A small air cylinder pushes a fork up a slope to stop a 150 mm wafer centrally over a spindle. This bracket holds the cylinder. x counts from the spindle's axis along the track, y from the track's middle, depth from the wafer's underside.

- The cylinder hangs below the bracket, sloping 15 degrees and rising toward the spindle. It is 32 wide, with M3 threads in its top face at x 117.6, depth 17.4, and x 136.9, depth 22.6.
- The track's end plate is 6.35 thick and centred at x 228.2. Its top edge is at depth 27, with M3 threads at y -9 and 9.
- A guide rod, 6 across, crosses the track at x 185, depth 12.
- The wafer's stopping place must adjust by 2 each way along x.
- The cylinder pushes with 31 N, also if the fork jams.
- Stay 5 below the wafer.
- Wet surroundings; 80 a year.

The end plate's top is level and the cylinder slopes, so one fold of 15 degrees joins the two. The level part runs from the end plate toward the spindle and passes 9 under the guide rod. Beyond the fold, an arm of 45 rises with the cylinder screwed beneath it.

Two slots over the end plate let the whole bracket slide 2 each way, which sets the wafer's place over the spindle. The cylinder's own holes are plain 3.4, and its slope comes from the fold, so that adjustment can't disturb it.

It is 304 sheet, 3.04 thick and as wide as the cylinder, 32. If the fork jams, 31 N acts on it along the cylinder's axis, 6.5 below the arm, at a lever of up to 26 about the end plate's inner edge. Across the slots, 25.2 of width remains, so the stress is at most 31 x 26 / 38.8 mm³ = 21 MPa.

Laser cutting and one bend suit 80 a year, and bare stainless stands the wet.

The model, in CadQuery:

```python
"""Stop bracket. Its slots set the wafer's place over the spindle.

x and y count as in the brief; z counts up from 12 below the wafer's underside.
"""

import math
import cadquery as cq


def on_circle(radius, angle, centre=(0, 0)):
    return centre[0] + radius * math.cos(math.radians(angle)), centre[1] + radius * math.sin(math.radians(angle))


def about(size, middle=0):
    return middle - size / 2, middle + size / 2


def grid(us, vs):
    return [(u, v) for u in us for v in vs]


STRIP = 3.04
QUARTER = 6.35
CLEAR = {3: 3.4, 4: 4.5, 5: 5.5, 6: 6.6, 8: 9}
CORD = 2.4
BELT_TOP = 993
LARGE_PULLEY = 21.6
TRACK_L = 450
TILT_AXIS = (-218, BELT_TOP - (LARGE_PULLEY + CORD) / 2)  # x, z: the track tilts about its own shaft
WAFER_D = 150
RAIL_CYLINDER_Z = -33
END_PLATE_Z = (RAIL_CYLINDER_Z - 9, -15)
STOP_SLOPE, STOP_STROKE, STOP_REACH, HORN_D, HORN_ANGLE = 15, 20, 69, 8, 30
HORN_AT = on_circle((WAFER_D + HORN_D) / 2, HORN_ANGLE)  # from the spindle; further apart than the wafer's flat is long
STOP_BEND = (HORN_AT[0] + (STOP_REACH + STOP_STROKE) / math.cos(math.radians(STOP_SLOPE)) - (BELT_TOP - TILT_AXIS[1] - END_PLATE_Z[1]) * math.tan(math.radians(STOP_SLOPE)), END_PLATE_Z[1])
STOP_CYLINDER = ((-48, 2), about(32), (-13, 0))
STOP_CYLINDER_SCREWS = grid((-37, -17), [0])
STOP_BRACKET_SCREWS = grid([(TRACK_L + QUARTER) / 2], about(18))

(x, z), end = STOP_BEND, TRACK_L / 2 + QUARTER + 4
tip = on_circle(45, 180 - STOP_SLOPE, STOP_BEND)
inner_bend = (x + STRIP * math.tan(math.radians(STOP_SLOPE / 2)), z + STRIP)

# The section of a sheet, bent at one thickness.
part = (
    cq.Workplane("XZ")
    .polyline([tip, STOP_BEND, (end, z), (end, z + STRIP), inner_bend, on_circle(STRIP, 90 - STOP_SLOPE, tip)])
    .close()
    .extrude(STOP_CYLINDER[1][1], both=True)
)
part = part.edges(cq.selectors.NearestToPointSelector((x, 0, z))).fillet(2 * STRIP)
part = part.edges(cq.selectors.NearestToPointSelector((inner_bend[0], 0, inner_bend[1]))).fillet(STRIP)

cylinder_holes = (
    cq.Workplane("XY", origin=(x, 0, z))
    .transformed(rotate=(0, STOP_SLOPE, 0))
    .pushPoints(STOP_CYLINDER_SCREWS)
    .circle(CLEAR[3] / 2)
    .extrude(STRIP)
)
bracket_slots = (
    cq.Workplane("XY", origin=(0, 0, z))
    .pushPoints(STOP_BRACKET_SCREWS)
    .slot2D(4 + CLEAR[3], CLEAR[3])
    .extrude(STRIP)
)

result = part.cut(cylinder_holes).cut(bracket_slots)
```
